A pool robot's battery float is carried by an upright loop at its tail, made as two halves, and this is the half toward the nose; 20,000 a year, for wet hands, sun and chlorinated water. Taking the middle of the float's keypad and its flat deck as datum, the seam with the other half crosses the deck's level at x = 138 mm and leans 21° toward the tail; two plates 2.7 mm thick and 11.3 mm wide with 3.2 mm holes stand up to 11 mm above the deck at x = 139, y = ±82 mm, holes 4 mm high, each with two gussets toward the nose that leave 7.5 mm between them, and further 2.9 mm screws come through the other half at y = ±80 mm, 67 mm high. The deck is flat only as far as x = 120 mm and y = ±83 mm: behind that it rounds down to the tail with a radius of 24 mm, and at the sides it slopes down to the flanks at 35°. The float weighs 2.2 kg, but someone may haul the robot in by it, so the two halves together must take 150 N, and four fingers need a clear opening of 100 × 40 mm.

A solid loop this thick would sink and warp in the mould, so the handle is a hollow box split along its leaning seam. This half is an ASA shell 12 mm deep with 2.5 mm walls.

- The opening is 146 × 60 mm, and the grip above it is 18 mm high. With 150 N in the middle of the span, 150 × 146 / 4 = 5,500 N mm bends both halves with less than 10 MPa.
- Four bosses with 2.3 mm holes take the screws from the other half, so none shows on this side.
- The lower two bosses end against the deck's plates. The screws clamp the plates between the halves, and the pull goes straight into the float.
- The outer edges are bevelled in steps toward the front, for the hand.
- A thin apron runs from the loop's foot onto the deck and covers the joint.

It is drawn along the float's length and parted on the seam, without slides.

The part in CadQuery (millimetres):

```python
"""Float handle front.

x runs toward the tail from the middle of the float's keypad, and z up from the float's underside: the deck lies at z = 66.
"""

import math
import cadquery as cq

DRAFT = 1
SKIN = 2.5
FLOAT_NOSE, FLOAT_TAIL, FLOAT_FLAT, FLOAT_HALF, FLOAT_H, FLOAT_BEVEL = -137, 144, 83, 109, 66, 18
FLOAT_MID = FLOAT_H / 2
CHEEK_RIM, CHEEK_PROUD = 2.5, 0.5  # the raised panel on each flank
LOOP_X, LOOP_LEAN, LOOP_HALF, LOOP_DEPTH = 138, 21, 97, 12
LOOP_ENDS, LOOP_WINDOW = (-22, 87), (73, 9, 69)
TONGUE_X, LOOP_SCREWS = 139, [(-82, 70), (82, 70), (-80, 133), (80, 133)]


def tan(degrees):
    return math.tan(math.radians(degrees))


def rect(x0, x1, y0, y1, r=0):
    return [(x0, y0, r), (x1, y0, r), (x1, y1, r), (x0, y1, r)]


def turns(corners):
    """Each corner of an outline with its radius, and the ways in and out."""
    points = [cq.Vector(c[0], c[1]) for c in corners]
    for k, c in enumerate(corners):
        yield points[k], c[2] if len(c) > 2 else 0, (points[k] - points[k - 1]).normalized(), (points[(k + 1) % len(points)] - points[k]).normalized()


def inset(corners, by):
    """A counter-clockwise outline moved inward."""
    moved = []
    for p, r, a, b in turns(corners):
        p = p + cq.Vector(-a.y - b.y, a.x + b.x) * (by / (1 + a.dot(b)))
        moved.append((p.x, p.y, max(r - math.copysign(1, a.cross(b).z) * by, 0.3) if r else 0))
    return moved


def sketch(corners, plane="XY", offset=0):
    """A closed outline from corners (x, y) or (x, y, fillet radius)."""
    spans = []
    for p, r, a, b in turns(corners):
        half = math.acos(max(-1, min(1, a.dot(b)))) / 2
        reach = r * math.tan(half)
        spans.append([p - a * reach, p + (b - a).normalized() * (r / math.cos(half) - r), p + b * reach] if r else [p])
    outline = cq.Workplane(plane).workplane(offset=offset).moveTo(spans[0][0].x, spans[0][0].y)
    for k, span in enumerate(spans):
        if k:
            outline = outline.lineTo(span[0].x, span[0].y)
        if len(span) > 1:
            outline = outline.threePointArc(span[1], span[2])
    return outline.close()


def skinned(outlines):
    return cq.Workplane(obj=cq.Solid.makeLoft([outline.val() for outline in outlines], True))


def stack(corners, rows, plane="XY"):
    """A solid through one outline at rows of (height, inset)."""
    return skinned([sketch(inset(corners, by), plane, z) for z, by in rows])


def drafted(corners, root, tip, draft=DRAFT, plane="XY"):
    """A prism that has the outline at its root and narrows toward its tip."""
    return stack(corners, [(root, 0), (tip, abs(tip - root) * tan(draft))], plane)


def prism(corners, start, end, plane="XY"):
    return sketch(corners, plane, start).extrude(end - start)


def block(x0, x1, y0, y1, z0, z1):
    return cq.Workplane("XY").box(x1 - x0, y1 - y0, z1 - z0, centered=False).translate((x0, y0, z0))


def peg(d, root, tip, at, draft=0.8):
    """A boss or core pin along x that is d across at its tip."""
    length = abs(tip - root)
    way = cq.Vector(math.copysign(1, tip - root), 0, 0)
    return cq.Workplane(obj=cq.Solid.makeCone(d / 2 + length * tan(draft), d / 2, length, cq.Vector(root, *at), way))


def pilot(d, mouth, end, at):
    """The cored hole for a thread-forming screw: d across, 5 mm in."""
    way = math.copysign(1, end - mouth)
    return peg(d - 2 * (abs(end - mouth) - 5) * tan(0.65), mouth - way, end, at, 0.65)


def float_body():
    """Half of the float, from its parting at z = 0 upward."""
    side = [(FLOAT_NOSE - 1, -40), (FLOAT_TAIL + 1, -40), (FLOAT_TAIL - 1, FLOAT_MID, 24), (FLOAT_NOSE + 1, FLOAT_MID, 31)]
    rim = FLOAT_BEVEL * (1 + 1 / (FLOAT_HALF - FLOAT_FLAT))
    rows = [(-FLOAT_HALF - 1, rim), (-FLOAT_FLAT, 0), (FLOAT_FLAT, 0), (FLOAT_HALF + 1, rim)]

    def between(half):
        return drafted(rect(-200, 200, -half, half), 0, FLOAT_H, 1.5)

    body = stack(side, rows, "XZ").intersect(between(FLOAT_HALF))
    cheeks = prism(inset(side, FLOAT_BEVEL + CHEEK_RIM), -FLOAT_HALF - 1, FLOAT_HALF + 1, "XZ")
    return body.union(cheeks.intersect(between(FLOAT_HALF + CHEEK_PROUD)))


def loop_plane(shift=0):
    """The seam between the halves of the float's handle, moved along x by shift."""
    return cq.Plane(origin=(LOOP_X + shift, 0, FLOAT_H), xDir=(0, 1, 0), normal=(1, 0, -tan(LOOP_LEAN)))


def loop_body(way, wall=0):
    """Half of the float's handle: way -1 is the front, 1 the back."""
    rows = [(-bool(wall), wall), (7 - wall * 0.2, 0.4 + wall), (10.5 - wall * 0.7, 2.2 + wall * 0.8), (LOOP_DEPTH - wall * 1.1, 5.5 + wall * 0.3)]
    frame = [(-LOOP_HALF - 2, LOOP_ENDS[0], 12), (LOOP_HALF + 2, LOOP_ENDS[0], 12), (LOOP_HALF - 2, LOOP_ENDS[1], 27), (-LOOP_HALF + 2, LOOP_ENDS[1], 27)]
    window = rect(-LOOP_WINDOW[0], LOOP_WINDOW[0], *LOOP_WINDOW[1:], 10)
    through = [(rows[0][0] - 1, rows[0][1]), *rows[1:-1], (rows[-1][0] + 0.5, rows[-1][1] + 1)]
    outside = skinned([sketch(inset(frame, by), loop_plane(way * x)) for x, by in rows])
    opening = skinned([sketch(inset(window, -by), loop_plane(way * x)) for x, by in through])
    return outside.cut(opening)


def loop_seats():
    """Each screw of the float's handle, with the x at which its front boss ends."""
    return [((y, z), TONGUE_X - 1.35 if k < 2 else LOOP_X + (z - FLOAT_H) * tan(LOOP_LEAN)) for k, (y, z) in enumerate(LOOP_SCREWS)]


def loop_apron():
    """The blend from the float's deck up into the handle."""
    toe = LOOP_X - LOOP_DEPTH
    side = [(-15, 0.45), (-3, 0.2), (-3, -8), (4, -8), (4, 3.2), (1.5, 3.2), (-2, 1.8, 8), (-15, 1.45)]
    blend = prism([(toe + x, FLOAT_H + z, *r) for x, z, *r in side], -100, 100, "XZ")
    return blend.intersect(drafted(rect(-FLOAT_FLAT, FLOAT_FLAT, 0, 100), toe + 5, toe - 16, plane="YZ"))


def loop_core():
    """The handle's room, out to the middle of its walls."""
    return loop_body(-1, 1).union(loop_body(1, 1))


def float_room():
    """The float's case, with a little play, where the handle sits on it."""
    return float_body().translate((0.2, 0, FLOAT_MID + 0.2))


front = loop_body(-1).union(loop_apron()).cut(loop_body(-1, SKIN))

core = loop_core()
for at, x in loop_seats():
    front = front.union(peg(6.4, x - 14, x, at).intersect(core))

front = front.cut(float_room())
for at, x in loop_seats():
    front = front.cut(pilot(2.3, x + 2, x - 8.7, at))

room = loop_body(-1, SKIN - 0.1)
for (y, z), x in loop_seats()[:2]:
    front = front.cut(block(x, x + 8, y - 6.2, y + 6.2, z - 25, z + 7.5).intersect(room))

result = front
```
